- Closes the end of a hand knob and hides the nut inside. It must stay in when handled, yet come out with a thin blade for service.
- Datum: floor of the knob's recess.
- Recess: 21.3 mm across and 9 mm deep, mouth chamfered 0.5 mm. At its floor a groove, 23 mm across, runs from 0 to 1.2 mm.
- Inside: a nut 8.1 mm across corners up to 4.8 mm, and a 4 mm stud up to 7 mm.
- The outer face should end level with the knob.
- No working load, only fingers. Indoors, dry, some oil.
- 3,000 a year, at the lowest piece price.

A part that must spring in, stay put and cost little at 3,000 a year suits moulded PA6, which also stands oil.

It is a cup 21 mm across and 9 mm high with an even 1 mm wall. The inside is 8 mm high and clears the stud by 1 mm. Four notches divide the rim into spring fingers 7 mm long and 5 mm wide at the tip. Each carries a bead that reaches 0.35 mm beyond the recess wall. Taken as a flat strip, a finger strains 1.5 x 1 x 0.35/6.3² = 1.3% on the way in, modest for nylon.

The bead's upper flank slopes at about 45 degrees and rests on the groove's edge. That centres the cap and still lets a blade in the chamfered seam lift it.

The notches taper by 4 degrees a side, so the two mould halves shut off against each other without side cores. The inner wall has draft, and the inside corner is rounded.

The model, in CadQuery:

```python
"""Cap. A notched cup; the beads on its fingers snap into the knob's groove, and a blade in the seam lifts it out."""

import cadquery as cq

CAP_D = 21
CAP_EDGE = 0.3
RECESS_D = 21.3
CAP_H, CAP_WALL, CAP_DRAFT = 9, 1, 0.08
FINGER_L, FINGER_W, FINGER_TAPER = 7, 5, 4  # the cap's four spring fingers
BEAD = 0.35
BEAD_Z = 0.55
GROOVE_W = 1.2


def cap_notches():
    """The gaps between the cap's fingers."""
    return (
        cq.Workplane("XY")
        .rarray(CAP_D / 2 + FINGER_W, CAP_D / 2 + FINGER_W, 2, 2)
        .rect(CAP_D / 2, CAP_D / 2)
        .extrude(FINGER_L, taper=FINGER_TAPER)
        .edges(">Z")
        .fillet(CAP_WALL / 2)
    )


r, bead, inside, ceiling = CAP_D / 2, RECESS_D / 2 + BEAD, CAP_D / 2 - CAP_WALL, CAP_H - CAP_WALL
cap = (
    cq.Workplane("XZ")
    .polyline([
        (inside + CAP_DRAFT, 0), (r, 0), (bead, BEAD_Z), (bead, GROOVE_W - BEAD),
        (r + CAP_DRAFT, GROOVE_W - BEAD + bead - r - CAP_DRAFT), (r, CAP_H - CAP_EDGE), (r - CAP_EDGE, CAP_H),
        (0, CAP_H), (0, ceiling), (inside, ceiling),
    ])
    .close()
    .revolve(360, (0, 0), (0, 1))
    .edges(cq.selectors.NearestToPointSelector((0, 0, ceiling)))  # the rim of the ceiling
    .fillet(CAP_WALL / 2)
    .cut(cap_notches())
)

result = cap
```
